- End stop for a carriage that runs along an aluminium beam.
- Datum: on the beam's flat side face, at mid-height, where the carriage's bump pad stands at the end of its travel.
- A bought buffer, 32 mm across and 30 mm long with an M6 stud of 10 mm, sits between pad and lug. Its axis is 33 mm out from the beam.
- The beam is 72 mm high, with a 12 mm wall behind the face, and ends 104 mm past the datum.
- A runaway carriage brings 47 J, which the buffer takes in 14 mm.
- Rarely hit, but it must then hold.
- The same piece serves both ends of the beam.
- 600 a year.

The mean force is 47 / 0.014 = 3.4 kN, and the peak may be twice that. It acts 33 mm out from the beam and tries to tip the lug over. A solid block of 6061-T6, 50 mm long, 50 mm out and 60 mm high, backs the buffer's whole face and gives a broad foot.

Four M6 x 60 screws go through it into the beam's wall, with 12 mm of thread. At 6.7 kN the moment is 221 Nm. The front pair, 41 mm from the tipping edge, would carry 2.7 kN each if alone, well under their preload of about 9 kN. Friction holds some 5.4 kN, so a full crash may shift the lug by up to the 0.6 mm of play in its holes before the shanks bear.

The hole pattern is symmetric about mid-height, so the same lug turned over serves the other end. It is sawn from bar, milled and drilled.

The part in build123d (millimetres):

```python
"""Buffer lug, drawn from the machine's origin: the brief's datum lies at (496, -80, 1052).
X runs along the beam to its end, Y out from its face and Z up."""

import math
from typing import NamedTuple
from build123d import *

X, Y, Z = Vector(1, 0, 0), Vector(0, 1, 0), Vector(0, 0, 1)
HALF_TURN = Rot(0, 0, 180)
ADD, CUT = Mode.ADD, Mode.SUBTRACT
LEFT, RIGHT = -1, 1
STANDING = (Align.CENTER, Align.CENTER, Align.MIN)


def facing(point, way, x_dir=None):
    """A place at point whose z runs along way."""
    return Location(Plane(Vector(point), x_dir=x_dir, z_dir=Vector(way)))


def about(middle, size):
    return middle - size / 2, middle + size / 2


def block(xs, ys, zs, mode=ADD):
    with Locations((sum(xs) / 2, sum(ys) / 2, sum(zs) / 2)):
        Box(abs(xs[1] - xs[0]), abs(ys[1] - ys[0]), abs(zs[1] - zs[0]), mode=mode)


def rounds(points, way, d, length, mode=ADD):
    """Cylinders that start at the points and run along way."""
    with Locations(*[facing(point, way) for point in points]):
        Cylinder(d / 2, length, align=STANDING, mode=mode)


def holes(points, way, d, depth):
    rounds(points, way, d, depth, CUT)


CAP = "ISO4762"
SUNK = "ISO10642"
PITCH = {2: 0.4, 2.5: 0.45, 3: 0.5, 4: 0.7, 5: 0.8, 6: 1, 8: 1.25, 10: 1.5, 20: 2.5}
CLEARANCE = {2: 2.4, 2.5: 2.9, 3: 3.4, 4: 4.5, 5: 5.5, 6: 6.6, 8: 9, 10: 11}
COUNTERBORE = {2: 4.4, 2.5: 5.5, 3: 6.5, 4: 8.5, 5: 9.5, 6: 11, 8: 15, 10: 18}


class Screws(NamedTuple):
    """A pattern of like screws: where the heads bear, the way the shanks point, and the thickness they pass."""
    kind: str
    d: float
    length: float
    grip: float
    way: Vector
    seats: list

    def at(self, place):
        moved = lambda point: (place * Pos(point)).position
        return self._replace(way=moved(self.way) - place.position, seats=[moved(seat) for seat in self.seats])

    def hand(self, side):
        flip = lambda point: Vector(side * Vector(point).X, Vector(point).Y, Vector(point).Z)
        return self._replace(way=flip(self.way), seats=[flip(seat) for seat in self.seats])

    def along(self, distance):
        return [Vector(seat) + self.way * distance for seat in self.seats]

    @property
    def thread_end(self):
        return self.length + 1.5 * PITCH[self.d] + 0.2

    @property
    def threads(self):
        """The tapped holes of a bought part that takes these screws."""
        return [{"male": False, "d": self.d, "pitch": PITCH[self.d], "from": list(a), "to": list(b)}
                for a, b in zip(self.along(self.grip), self.along(self.thread_end))]


def clearance(screws, sunk=0):
    """Clearance holes; sunk is the depth of a counterbore above the seat."""
    holes(screws.along(-0.5), screws.way, CLEARANCE[screws.d], screws.grip + 1)
    if sunk:
        holes(screws.along(-sunk), screws.way, COUNTERBORE[screws.d], sunk)
    if screws.kind == SUNK:
        with Locations(*[facing(seat, screws.way) for seat in screws.seats]):
            Cone(1.12 * screws.d, 0, 1.12 * screws.d, align=STANDING, mode=CUT)


def tapped(screws, through=0):
    """Tapped holes: through a wall of that thickness, or blind with the tap drill's run-on."""
    pitch, end = PITCH[screws.d], screws.grip + through if through else screws.thread_end
    holes(screws.along(screws.grip - 0.5), screws.way, screws.d, end - screws.grip + (1 if through else 0.5))
    if not through:
        holes(screws.along(end), screws.way, screws.d - pitch, 1.6 * pitch)


HALF_D = 833
SWITCH_AT = (-640, 772)
PIVOT_Y = 88
PIVOT_Z = 996
HOOD_OPENS = 35
SPRING_X, SPRING_FOOT, SPRING_HEAD = 726.5, (128, 970), (640, 997)   # the springs' lever grows from 28 to 46 as the hood opens
Y_RANGE = (-465, 665)
SHOE_Y = -100
SHOE_Z = (1000, 1016)
BEAM_Y = (-200, -80)
X_POSE, X_HALF_TRAVEL = -10, 380
X_RAIL_Z = (1031, 1073)
CARRIAGE_X = 110
CARRIAGE_Y = (-52, -40)
NOZZLES, LEAN, CONE_L, Z_STROKE = 14, 20, 190, 16
Z_OVER = 0.5   # Z's upper stop lies this far above the place where jaw and raceway line up
WORK_Z, TIP_Z = 892, 904
BASE_T, STAR_STANDOFF = 8, 75
NOZZLE_X, NOZZLE_Y = -25, CARRIAGE_Y[1] + BASE_T + STAR_STANDOFF
LANE, LANE_RANGE, FIXED_RAIL_Y = 300, (50, 460), -238
RAIL_T = 12
GUIDE_Y, EDGE_STRIP = 2.2, 2.95   # the board's edge runs GUIDE_Y off the rail; belt, blade and lip keep to its free 3 mm (IPC-9851)
RAIL_GAPS = [lane + 2 * GUIDE_Y for lane in (LANE, *LANE_RANGE)]   # as drawn, least and most
PULLEY_Z = 865
SECTIONS = [(-273, -723), (225, -225), (273, 723)]   # x of the driven pulley and of the idler
POST_X = 450
ROD_Z, LEAD_Z, LEAD = 735, 785, 3
LIFT_Z, LIFT_STROKE, CLAMP_STROKE = (769, 779), 30, 9
SLOTS, SLOT_PITCH, SLOT_X = 60, 12.5, -400
FEEDERS = [(6, 6, "silver"), (16, 4, "blue"), (20, 4, "grey"), (26, 5, "grey"), (32, 3, "white"), (38, 2, "grey"), (42, 2, "grey"), (46, 3, "grey"),
           (50, 2, "white"), (52, 2, "grey"), (54, 1, "white"), (55, 1, "blue"), (56, 1, "blue"), (57, 1, "white"), (58, 1, "white"), (59, 1, "white")]
CART_X = -18
DRAWER_Y = (-1110, -600)
DESK_X = (590, 778)
DESK_LINE = [(-917, 1120), (-950, 1120), (-1020, 1056), (-1020, 1030)]
SWITCH_PLACE = facing((SWITCH_AT[0], -HALF_D, SWITCH_AT[1]), -Y, X)
SPRING_L = math.dist(SPRING_FOOT, SPRING_HEAD)
DESK_WAY = (Vector(0, *DESK_LINE[1]) - Vector(0, *DESK_LINE[2])).normalized()
DESK_PLACE = facing((Vector(sum(DESK_X), *DESK_LINE[1]) + Vector(0, *DESK_LINE[2])) / 2, X.cross(DESK_WAY), X)
BUTTONS_X = (-53, 0, 53)
LIP_Z = 170
CARRIAGE = Pos(X_POSE, 0, 0)
X_BUFFER_L, X_PAD_T, X_BUFFER_AT = 30, 6, (-47, 1052)
X_LUG_X, X_LUG_L, X_LUG_H = X_HALF_TRAVEL + CARRIAGE_X + X_PAD_T + X_BUFFER_L, 50, 50
X_LUG_SCREWS = Screws(CAP, 6, 60, X_LUG_H - 2, -Y, [(X_LUG_X + x, BEAM_Y[1] + X_LUG_H - 2, z) for x in (9, 41) for z in X_RAIL_Z])
HEAD = Pos(NOZZLE_X, NOZZLE_Y, TIP_Z)   # on the carriage
STAR = Pos(0, 0, CONE_L) * Rot(0, -LEAN, 0)   # the cone's apex, z along the star's shaft
STATIONS = [k * 360 / NOZZLES for k in range(NOZZLES)]
FACET_X = 15
SEGMENT_RAIL = facing((FACET_X, 0, 51), -X, Y)
SEGMENT_BLOCK = Pos(0, 0, 10) * SEGMENT_RAIL
Z_FACE_X = -60
Z_BLOCK = facing((Z_FACE_X, 0, 90), X, Y)


def station(angle):
    """Carries a segment from the working station to the one at that angle."""
    return STAR * Rot(0, 0, angle) * STAR.inverse()


FIXED_RAIL, MOVING_RAIL = Pos(0, FIXED_RAIL_Y, 0), Pos(0, FIXED_RAIL_Y + RAIL_GAPS[0], 0) * HALF_TURN   # a rail is drawn from its inner face
CLAMP_Y, CLAMP_TOP = (GUIDE_Y + EDGE_STRIP - 1, GUIDE_Y + EDGE_STRIP), WORK_Z - CLAMP_STROKE
MAGAZINE_Y = (-RAIL_T - 30, -RAIL_T)
CHANGER_STROKE = 4
CHANGER_AT = (-150, MAGAZINE_Y[0] - 6.5, 880)   # the cylinder's rear end


def pulley_place(x, y=0):
    return facing((x, y, PULLEY_Z), Y, X)


TAPE_X = 4.05   # every tape's left edge; its holes lie 1.75 from it (EIA-481)
SPROCKET_AT = (-383, 865.2)
SPROCKET_X = about(TAPE_X + 1.75, 0.8)
TABLE_MIDDLE = SLOT_X + SLOTS * SLOT_PITCH / 2
CUT_Z, CUT_STROKE = 605, 30
BLADE_TIP_Y = -343


def slot_x(slot):
    return SLOT_X + slot * SLOT_PITCH


HOOD_SWITCH_X = (711, 735)
HOOD_SWITCH_Y = (-800, -690)
LOCK_AT = (sum(HOOD_SWITCH_X) / 2, HOOD_SWITCH_Y[0], 976)
LOCK_STROKE = 12


def up(place):
    return place.z_axis.direction


HEAD_PLACE = CARRIAGE * HEAD
STAR_PLACE = HEAD_PLACE * STAR
SEGMENT_PLACES = [HEAD_PLACE * station(angle) for angle in STATIONS]


def spring_place(hood, side):
    return facing((side * SPRING_X, hood * SPRING_FOOT[0], SPRING_FOOT[1]), (0, hood * (SPRING_HEAD[0] - SPRING_FOOT[0]), SPRING_HEAD[1] - SPRING_FOOT[1]), X)


HOODS, SIDES = {"rear": 1, "front": -1}, {"left": LEFT, "right": RIGHT}


def joint(name, kind, on, moves, at, axis, limits=None, **more):
    return {"name": name, "type": kind, "on": on, "moves": moves, "at": list(Vector(at)), "axis": list(Vector(axis)), **({"range": list(limits)} if limits else {}), **more}


def stop(name, at, *between):
    return {"joint": name, "at": at, "between": list(between)}


def drive(name, by, rated, peak, speed, **more):
    return {"joint": name, "by": by, "rated": rated, "peak": peak, "speed": speed, **more}


X_RANGE = (-X_HALF_TRAVEL - X_POSE, X_HALF_TRAVEL - X_POSE)
WIDTH_RANGE = [lane - LANE for lane in LANE_RANGE]
JOINTS = [
    joint("y", "slide", "frame", "gantry", (0, SHOE_Y, SHOE_Z[0]), Y, Y_RANGE),
    joint("x", "slide", "gantry", "carriage", (X_POSE, BEAM_Y[1], X_BUFFER_AT[1]), X, X_RANGE),
    joint("star", "hinge", "carriage", "star", STAR_PLACE.position, up(STAR_PLACE)),
    joint("z", "slide", "carriage", "z mover", (HEAD_PLACE * Z_BLOCK).position, -Z, (-Z_OVER, Z_STROKE)),
    joint("width", "slide", "frame", "moving rail", (0, FIXED_RAIL_Y + RAIL_GAPS[0], ROD_Z), Y, WIDTH_RANGE),
    joint("left lead screw", "hinge", "frame", "left lead screw", (-POST_X, 0, LEAD_Z), Y),
    joint("right lead screw", "hinge", "frame", "right lead screw", (POST_X, 0, LEAD_Z), Y),
    joint("lift", "slide", "frame", "lift table", (0, 0, LIFT_Z[0]), Z, (0, LIFT_STROKE)),
    joint("changer", "slide", "frame", "lock plate", (FIXED_RAIL * Pos(CHANGER_AT)).position, X, (0, CHANGER_STROKE)),
    joint("cutter", "slide", "frame", "blade", (TABLE_MIDDLE, BLADE_TIP_Y, CUT_Z), Y, (0, CUT_STROKE)),
    joint("drawer", "slide", "frame", "drawer", (CART_X, DRAWER_Y[0], LIP_Z), -Y, (0, 400), comes_out=True),
    joint("main switch", "hinge", "frame", "main switch", SWITCH_PLACE.position, Y, (-90, 0), holds_by=["Main switch-1", "Main switch knob-1"]),
]
STOPS = [
    stop("y", Y_RANGE[0], "Right shoe-1", "Y buffer-1"), stop("y", Y_RANGE[1], "Right shoe-1", "Y buffer-2"),
    stop("x", X_RANGE[0], "Buffer pad-1", "X buffer-1"), stop("x", X_RANGE[1], "Buffer pad-2", "X buffer-2"),
    stop("z", -Z_OVER, "Z mover-1", "Z plate-1"), stop("z", Z_STROKE, "Z mover-1", "Z plate-1"),
    stop("width", WIDTH_RANGE[0], "Ball bush-1", "Stop collar-1"), stop("width", WIDTH_RANGE[1], "Slider-1", "Conveyor post-3"),
    stop("drawer", 0, "Drawer front-1", "Left drawer runner-1"),
]
COUPLES = [
    {"follows": "left lead screw", "drive": "width", "ratio": -360 / LEAD, "between": ["Lead screw-1", "Lead nut-1"], "unit": True},
    {"follows": "right lead screw", "drive": "left lead screw", "between": ["Width pulley-2", "Width pulley-1"], "belt": "Width belt-1"},
]
DRIVES = [
    drive("y", ["Y magnets-3", "Y coil-1"], 840, 1800, 2000),   # both coils together, one under each shoe
    drive("x", ["X magnets-1", "X coil-1"], 200, 600, 2500),
    drive("star", ["Star stator-1", "Star rotor-1"], 1.5, 4.5, 1500),
    drive("z", ["Z magnets-1", "Z coil-1"], 18, 60, 1200),   # both coils together
    drive("width", ["Width motor-1", "Width motor rotor-1"], 250, 300, 25),
    drive("lift", ["Lift cylinder-1", "Lift piston-1"], 400, 400, 150),   # 200 N are left to clamp the board
    drive("changer", ["Changer cylinder-1", "Changer rod-1"], 10, 10, 100),
    drive("cutter", ["Cutter cylinder-1", "Cutter slide-1"], 800, 800, 200),
]
FOLLOWERS, LOOPS = [], []
for k, place in enumerate(SEGMENT_PLACES, 1):
    JOINTS += [joint(f"segment {k}", "slide", "star", f"segment {k}", (place * SEGMENT_BLOCK).position, -up(place), (-Z_OVER, Z_STROKE)),
               joint(f"nozzle {k}", "hinge", f"segment {k}", f"nozzle {k}", place.position, up(place))]
    FOLLOWERS.append({"joint": f"segment {k}", "between": [f"Follower-{k}", "Lower jaw-1", "Raceway-1", "Raceway-2"], "toward": 1})   # the upper jaw drives it, not its weight
    DRIVES.append(drive(f"nozzle {k}", [f"Nozzle motor-{k}", f"Nozzle sleeve-{k}"], 0.003, 0.009, 3600))
for r, (name, rail, body) in enumerate((("fixed rail", FIXED_RAIL, "frame"), ("moving rail", MOVING_RAIL, "moving rail"))):
    JOINTS.append(joint(f"{name} clamp", "slide", body, f"{name} clamp", (rail * Pos(0, CLAMP_Y[0], CLAMP_TOP)).position, Z, (0, CLAMP_STROKE)))
    FOLLOWERS.append({"joint": f"{name} clamp", "between": [f"Clamp blade-{r + 1}", "Lift table-1"], "toward": -1})
    for k, pulleys in enumerate(SECTIONS, 1):
        driven, idler, n = f"{name} drive {k}", f"{name} idler {k}", r * len(SECTIONS) + k
        JOINTS += [joint(wheel, "hinge", body, wheel, (rail * pulley_place(x)).position, Y) for wheel, x in zip((driven, idler), pulleys)]
        COUPLES.append({"follows": idler, "drive": driven, "between": [f"Idler pulley-{n}", f"Drive pulley-{n}"], "belt": f"Edge belt-{n}"})
        DRIVES.append(drive(driven, [f"Belt motor-{n}", f"Belt motor shaft-{n}"], 0.3, 0.4, 1430))
for k, (slot, _, _) in enumerate(FEEDERS, 1):
    JOINTS.append(joint(f"feed {k}", "hinge", "frame", f"sprocket {k}", (slot_x(slot) + SPROCKET_X[0], *SPROCKET_AT), -X))
    DRIVES.append(drive(f"feed {k}", [f"Feed motor-{k}", f"Feed motor output-{k}"], 0.15, 0.3, 360))
SPRING_OPEN = (Pos(0, PIVOT_Y, PIVOT_Z) * Rot(HOOD_OPENS, 0, 0) * Pos(0, SPRING_HEAD[0] - PIVOT_Y, SPRING_HEAD[1] - PIVOT_Z)).position - Vector(0, *SPRING_FOOT)
for h, (name, hood) in enumerate(HOODS.items()):
    lock, n = f"{name} lock", 1 + (hood > 0)
    JOINTS.append(joint(lock, "slide", "frame", lock, (-hood * LOCK_AT[0], -hood * LOCK_AT[1], LOCK_AT[2]), Y * -hood, (0, LOCK_STROKE)))
    DRIVES.append(drive(lock, [f"Hood switch-{n}", f"Lock bolt-{n}"], 8, 8, 100))
    JOINTS.append(joint(f"{name} hood", "hinge", "frame", f"{name} hood", (0, hood * PIVOT_Y, PIVOT_Z), X * hood, (0, HOOD_OPENS), after={lock: LOCK_STROKE},
                        holds_by=[f"Gas spring tube-{2 * h + 1}", f"Gas spring rod-{2 * h + 1}"]))
    STOPS.append(stop(f"{name} hood", 0, f"Hood band-{h + 1}", f"Hood buffer-{2 * h + 1}"))
    for hand, side in SIDES.items():
        spring, place = f"{name} {hand} spring", spring_place(hood, side)
        JOINTS += [joint(f"{spring} swing", "hinge", "frame", f"{spring} rod", place.position, X * hood, (0, 45)),
                   joint(f"{spring} stroke", "slide", f"{spring} rod", f"{spring} tube", place.position, up(place), (0, math.ceil(SPRING_OPEN.length - SPRING_L)))]
        LOOPS.append({"between": [f"{spring} tube", f"{name} hood"], "at": [side * SPRING_X, hood * SPRING_HEAD[0], SPRING_HEAD[1]], "axis": [1, 0, 0]})
for x, key, base in zip(BUTTONS_X, ("Start key", "Stop mushroom", "Halt key"), ("Push button base-1", "Stop button base-1", "Push button base-2")):
    JOINTS.append(joint(key.lower(), "slide", "frame", key.lower(), (DESK_PLACE * Pos(x, 0, 0)).position, -up(DESK_PLACE), (0, 4 if x == 0 else 2), holds_by=[base, f"{key}-1"]))

with BuildPart() as part:
    block((X_LUG_X, X_LUG_X + X_LUG_L), (BEAM_Y[1], BEAM_Y[1] + X_LUG_H), about(X_BUFFER_AT[1], 60))
    clearance(X_LUG_SCREWS, sunk=2)
    tapped(Screws(CAP, 6, 10, 0, X, [(X_LUG_X, *X_BUFFER_AT)]))

result = part.part
```
